- Steadies a small unmanned helicopter in yaw, from on top of its tail boom.
- Datum: y aft of the main mast, z above ground, x from the centre plane.
- It is fixed to the boom's crown. Ridge height: z 694 at y 1750, 683 at y 2050, 671 at y 2200, 652 at y 2274. The crown falls toward corners at z 686, 677 and 665, x ±38, ±34 and ±30, at the first three stations; the corners are rounded off, so the skin passes 1 to 3 mm under them.
- A glue bead runs along the ridge, up to 4 wide and 0.8 high.
- The main rotor sweeps to y 1650; stay aft of y 1700. The boom ends at y 2280.
- Side area at least 0.03 m²; air at 30 m/s, so about 20 N sideways.
- Rain, salt and sun; ten needed yearly.

The root has to follow a curved, falling crown, and only ten are needed. Printing in PA12 powder gives that shape without a tool, and paint seals it.

I sweep the leading edge back from about y 1830 and taper the chord from about 430 mm at the boom to a small rounded tip at z 831. That gives roughly 0.04 m² outside the boom. The section is a symmetric aerofoil, since the fin must work equally to both sides, with a blunt trailing edge that survives handling.

A solid fin would put needless mass far behind the mast. It is hollow up to z 790 and open at the root, where loose powder falls out. Above that it is too thin to be worth hollowing.

The root stands 0.2 mm off the skin for glue. A 5 mm wide relief clears the bead, so that the fin seats on the crown and not on the seam.

The model, in FreeCAD:

```python
"""Upper fin, as it lies in the printer: the origin is the brief's x 0, y 2040, z 740; z is up, and the fin is turned 35 degrees about it, clockwise seen from above."""

import math
import FreeCAD as App
import Part
from FreeCAD import Vector


def cosd(a):
    return math.cos(math.radians(a))


def tand(a):
    return math.tan(math.radians(a))


Z = Vector(0, 0, 1)

SKIN = [
    (-1176, 616, 114, 612, 140, 598, 139, 556, 118, 545, 542),
    (-1135, 644, 128, 638, 162, 617, 161, 551, 136, 538, 534),
    (-1046, 683, 152, 676, 195, 661, 196, 551, 170, 532, 525),
    (-900, 753, 168, 744, 238, 722, 239, 569, 210, 529, 497),
    (-750, 824, 176, 813, 268, 769, 271, 600, 231, 517, 446),
    (-620, 884, 174, 868, 287, 799, 293, 624, 242, 498, 400),
    (-450, 947, 156, 920, 305, 831, 315, 646, 250, 464, 354),
    (-250, 1001, 144, 957, 318, 859, 330, 667, 254, 422, 329),
    (0, 1034, 140, 984, 322, 871, 334, 686, 251, 378, 324),
    (250, 1029, 136, 990, 311, 861, 320, 684, 240, 358, 324),
    (480, 994, 120, 968, 280, 832, 282, 666, 218, 350, 326),
    (680, 942, 100, 921, 233, 798, 231, 642, 188, 352, 332),
    (900, 862, 78, 845, 169, 726, 169, 610, 141, 374, 356),
    (1150, 770, 58, 757, 112, 665, 113, 576, 91, 426, 414),
    (1400, 716, 46, 706, 80, 636, 81, 556, 58, 488, 479),
    (1750, 694, 38, 686, 63, 639, 64, 548, 39, 519, 512),
    (2050, 683, 34, 677, 57, 642, 58, 549, 35, 524, 518),
    (2200, 671, 30, 665, 53, 641, 54, 556, 32, 533, 528),
    (2274, 652, 25, 647, 44, 629, 45, 572, 26, 554, 550),
]
BOND = 0.1
END_L, END_IN, END_OUT = 14, 6, 6  # the blunt nose and tail: length of the rounding, how far it draws in, and ends past the table
NOSE_Y, TAIL_Y = SKIN[0][0] - END_OUT, SKIN[-1][0] + END_OUT
CREASE = (20, 14, 14, 24)  # how far the four creases on each side of the boom are rounded off, from the crown down
DRAFT, RIDGE = 4.5, 1.5  # the formed shells leave their tools
SEAM_Z, SEAM_SLOPE = 712, 6.3  # the seam under the mast, and its rise aft in degrees
TAIL_START = 560


def seam_z(y):
    return SEAM_Z + y * tand(SEAM_SLOPE)


def skin_row(y):
    """The row at y, on smooth curves through the table that never overshoot it."""
    k = min(max(sum(r[0] <= y for r in SKIN) - 1, 0), len(SKIN) - 2)

    def rate(i, c):
        spans = [(SKIN[j + 1][0] - SKIN[j][0], SKIN[j + 1][c] - SKIN[j][c]) for j in (i - 1, i) if 0 <= j < len(SKIN) - 1]
        (g, p), (h, q) = [(run, rise / run) for run, rise in (spans[0], spans[-1])]
        return 3 * (g + h) / ((g + 2 * h) / p + (2 * g + h) / q) if p * q > 0 else 0

    h = SKIN[k + 1][0] - SKIN[k][0]
    t = (y - SKIN[k][0]) / h
    return [(1 + 2 * t) * (1 - t) ** 2 * SKIN[k][c] + t * (1 - t) ** 2 * h * rate(k, c) + t * t * (3 - 2 * t) * SKIN[k + 1][c] + t * t * (t - 1) * h * rate(k + 1, c) for c in range(1, 11)]


def skin_poles(y):
    """The port half of a section, crown to keel: the ends and poles of ten arcs."""
    top, *wz, keel = skin_row(y)
    a, b, c, d = [Vector(wz[k], y, wz[k + 1]) for k in (0, 2, 4, 6)]
    aft = min(max((y - TAIL_START - 40) / 400, 0), 1)  # behind the joint the seam fades into the side
    aft = aft * aft * (3 - 2 * aft)
    level = (1 - aft) * seam_z(min(y, TAIL_START + 40)) + aft * (b.z + c.z) / 2 - (1 - aft) * max(skin_row(TAIL_START + 40)[4] - b.z, 0) * (y > TAIL_START + 40)
    lean = tand(DRAFT) * (1 - 0.7 * aft)
    s = Vector(math.log(math.exp(b.x + lean * (b.z - level)) + math.exp(c.x + lean * (level - c.z))), y, level)

    def swell(p, q, by):
        return (p + q) / 2 + Vector(p.z - q.z, 0, q.x - p.x) * by

    def crease(before, at, after, reach):
        ends = [at + (p - at).normalize() * (reach * math.tanh(0.7 * (p - at).Length / reach)) for p in (before, after)]
        return [ends[0], at, ends[1], after]

    crown, belly = Vector(a.x / 2, y, top - a.x / 2 * tand(RIDGE)), Vector(0.68 * d.x, y, keel + 0.68 * d.x * tand(RIDGE))
    shoulder, upper, lower, bilge = swell(a, b, 0.04), (b + s * 3) / 4, (c + s * 3) / 4, swell(c, d, 0.025)
    return [Vector(0, y, top), crown, *crease(crown, a, shoulder, CREASE[0]), *crease(shoulder, b, upper, CREASE[1]), s, lower,
            *crease(lower, c, bilge, CREASE[2]), *crease(bilge, d, belly, CREASE[3]), Vector(0, y, keel)]


def bezier(poles):
    curve = Part.BezierCurve()
    curve.setPoles(poles)
    return curve.toShape()


def skin_section(y, wall):
    """A closed section, drawn in by the wall square to the surface."""
    poles, fore, aft = skin_poles(y), skin_poles(y - 1), skin_poles(y + 1)
    out = [Vector(p.z - q.z, 0, q.x - p.x).normalize() for p, q in zip(poles, poles[1:])]
    end, steep = [max(1 - (min(y - NOSE_Y, TAIL_Y - y) - ahead) / END_L, 0) for ahead in (0, 0.7 * wall)]
    slopes = [abs((aft[k] - fore[k] + aft[k + 1] - fore[k + 1]).dot(n)) / 4 + 3 * END_IN / END_L * steep ** 2 for k, n in enumerate(out)]
    deep = [END_IN * end ** 3 + wall * math.hypot(1, slope) for slope in slopes]
    port = [poles[0] - Z * deep[0]]
    port += [p - (m + n) * ((g + h) / 2 / (1 + m.dot(n))) for p, m, n, g, h in zip(poles[1:], out, out[1:], deep, deep[1:])]
    port += [poles[-1] + Z * deep[-1]]
    starboard = [Vector(-p.x, p.y, p.z) for p in port[::-1]]
    return Part.Wire([bezier(half[k:k + 3]) for half in (port, starboard) for k in range(0, len(half) - 1, 2)])


def loft(sections):
    """A smooth solid through closed sections."""
    return Part.makeLoft(sections, True, False, False, 8)


def stations(first, last, step):
    count = round((last - first) / step)
    return [first + (last - first) * k / count for k in range(count + 1)]


END_STATIONS = (0, 2.5, 5.5, 9, 14, 21, 31, 45, 64, 90, 126, 174)


def tail_body(wall=0):
    ys = stations(TAIL_START - 60, TAIL_Y - 230, 65) + [TAIL_Y - wall - d for d in END_STATIONS[::-1]]
    return loft([skin_section(y - wall * (y == ys[0]), wall) for y in ys])


UPPER_FIN = [(650, 1790, 2262, 26), (690, 1826, 2244, 24), (725, 1876, 2229, 21), (760, 1940, 2216, 18), (790, 2012, 2205, 14), (812, 2082, 2197, 10), (826, 2142, 2192, 6), (831, 2172, 2190, 3)]
FIN_WALL, SEAM_RELIEF = 2, 5  # the root is relieved over the bead of the boom's glued seam
UPPER_FIN_AT = App.Placement(Vector(0, 2040, 740), App.Rotation(Vector(0, 0, 1), 35))


def naca(x, thick):
    """Half the thickness of a symmetric four-digit aerofoil of chord 1."""
    return 5 * thick * (0.2969 * math.sqrt(x) - 0.126 * x - 0.3516 * x ** 2 + 0.2843 * x ** 3 - 0.1036 * x ** 4)


def aerofoil(chord, thick, blunt=1.0, count=12):
    """Points of one side, from the nose: (distance aft, half thickness)."""
    steps = [1 - cosd(90 * k / count) for k in range(count + 1)]
    return [(x * chord, naca(x, thick) + x * blunt / 2) for x in steps]


def foil_wire(points, place):
    """A closed section through one side's points and their mirror images."""
    ring = [place(u, v) for u, v in points[:0:-1]] + [place(u, -v) for u, v in points]
    spline = Part.BSplineCurve()
    spline.interpolate(Points=ring, Parameters=[float(k) for k in range(len(ring))])
    return Part.Wire([spline.toShape(), Part.LineSegment(ring[-1], ring[0]).toShape()])


rows = UPPER_FIN
hollow = 5
at = UPPER_FIN_AT


def body(rows):
    return loft([foil_wire(aerofoil(last - first, thick, 1.6), lambda u, v: Vector(v, first + u, z)) for z, first, last, thick in rows])


out = math.copysign(3, rows[0][0] - rows[1][0])
room = [(z + out * (k == 0), first + 14, first + 0.74 * (last - first), thick - 2 * FIN_WALL - 1) for k, (z, first, last, thick) in enumerate(rows[:hollow])]
seam = tail_body(-1).common(Part.makeBox(SEAM_RELIEF, TAIL_Y, 1000, Vector(-SEAM_RELIEF / 2, TAIL_START, 0)))
fin = body(rows[:hollow]).fuse(body(rows[hollow - 1:]))
fin = fin.cut(body(room)).cut(tail_body(-2 * BOND)).cut(seam)

result = fin.transformed(at.inverse().toMatrix())
Part.show(result)
```
